The camera mast of a greenhouse trolley stands on two steel arms. A hood over these arms covers the wiring and lets the mast stand on it.

Datum: the hood's top, under the middle of the mast's front face; x runs rearward.
- Arms: 40 mm wide at y = ±65, directly under the top. M8 screws clamp the mast through hood and arms at x = 22 and 163.
- Two steel feet, 6.35 mm thick, rise through the top at x = 176.4 to 182.7, from 92 to 198 mm on each side.
- Cable grommets for 40 mm holes at (150, 0) and (100, 165); a sensor with a 20 mm stem at (−60, 260).
- End walls stand at x = −130 and 200.
- A sliding bumper passes outside, with its inner faces 674 mm apart.
- The floor is 392 mm down; keep 150 mm free.
- Leaves and legs brush past. 40 a year.

The mast's load goes straight down into the arms, so the hood is only clamped between and can be thin. I fold it from 1.9 mm S235, which welds to arms, feet and end walls and is painted with them.

It is an upturned U, 330 mm long and 670 mm wide, which leaves the bumper 2 mm on each side. Its sides hang 226.9 mm down and end 165 mm above the floor. The two long bends have a 20 mm inside radius, so that leaves and legs slide past without an edge.

All openings are cut in the flat blank. The screw holes are 9 mm. The slots for the feet are 6.95 × 106.6 mm, 0.3 mm larger all round than the feet, so the feet pass through and the weld can close the gap. The sensor's hole is 20.3 mm. About 17 mm of sheet remains behind the slots, where the rear wall's weld stiffens it.

The model, in build123d:

```python
"""Base hood. The origin lies on its top, under the mast's front face."""

from collections import namedtuple
from build123d import *

Z = Vector(0, 0, 1)
SIDES = (-1, 1)  # near, far
UP = (Align.CENTER, Align.CENTER, Align.MIN)
CLEAR = {3: 3.4, 4: 4.5, 5: 5.5, 6: 6.6, 8: 9, 10: 11, 12: 13.5, 14: 15.5}
ALU = 2.28
STEEL = 1.9
STEEL_PLATE = 6.35
Tube = namedtuple("Tube", "wide high wall r")
BEAM, OUTRIGGER = Tube(40, 90, 2.5, 5), Tube(70, 40, 2.5, 5)
HALF = 335  # half the width
BEAM_Z = 260  # underside
ADAPTER_Y, ADAPTER_Z = 65, BEAM_Z + OUTRIGGER.high
HOOD_X, HOOD_BOTTOM, HOOD_R = (-550, -220), 165, 20
MAST_Z = ADAPTER_Z + BEAM.high + STEEL  # top of the hood
MAST_X = -420
MAST_DEEP = 185
PLATE_REAR = MAST_DEEP - ALU
CORNER_X = (22, 163)
PORT_D = 40  # hole for a cable grommet
DRAIN_AT = (150, 0)
HOOD_PORT = (100, 165)  # x, y, for the leads of nose and odometer
FOOT_Y = (92, 198)
LOWER_SENSOR = (-480, 260)


def aim(at, along, across=None):
    """A place whose z axis points along."""
    return Location(Plane(origin=at, x_dir=across, z_dir=along))


def block(x, y, z, mode=Mode.ADD):
    """A box between the limits x, y and z."""
    with Locations(tuple(sum(v) / 2 for v in (x, y, z))):
        Box(*(abs(v[1] - v[0]) for v in (x, y, z)), mode=mode)


def pierce(spots, along, d, depth):
    with Locations(*[aim(at, along) for at in spots]):
        Cylinder(d / 2, depth, align=UP, mode=Mode.SUBTRACT)


def fold(plane, points, thick, r, span):
    """Folded sheet: one face runs through points, the metal lies to their left, and it spans these limits along the plane's normal."""
    face = [Vector(p) for p in points]
    lefts = [Z.cross(b - a).normalized() for a, b in zip(face, face[1:])]
    other = [p + (m + n) * (thick / (1 + m.dot(n))) for p, m, n in zip(face, lefts[:1] + lefts, lefts + lefts[-1:])]
    with BuildSketch(plane.offset(min(span))) as section:
        Polygon(*face, *other[::-1], align=None)
        for p, q, m, n in zip(face[1:], other[1:], lefts, lefts[1:]):
            outer, inner = (p, q) if m.cross(n).Z > 0 else (q, p)
            fillet(section.vertices().sort_by_distance(inner)[0], r)
            fillet(section.vertices().sort_by_distance(outer)[0], r + thick)
    extrude(section.sketch, abs(span[1] - span[0]), dir=plane.z_dir)


FOOT_X = PLATE_REAR - STEEL_PLATE

low = HOOD_BOTTOM - MAST_Z
with BuildPart() as hood:
    fold(Plane.YZ, [(HALF, low), (HALF, 0), (-HALF, 0), (-HALF, low)], STEEL, HOOD_R, [x - MAST_X for x in HOOD_X])
    pierce([(x, s * ADAPTER_Y, 0) for x in CORNER_X for s in SIDES], -Z, CLEAR[8], STEEL)
    pierce([(*DRAIN_AT, 0), (*HOOD_PORT, 0)], -Z, PORT_D, STEEL)
    for s in SIDES:
        block((FOOT_X - 0.3, PLATE_REAR + 0.3), (s * (FOOT_Y[0] - 0.3), s * (FOOT_Y[1] + 0.3)), (-STEEL, 0), Mode.SUBTRACT)
    pierce([(LOWER_SENSOR[0] - MAST_X, LOWER_SENSOR[1], 0)], -Z, 20.3, STEEL)

result = hood.part
```
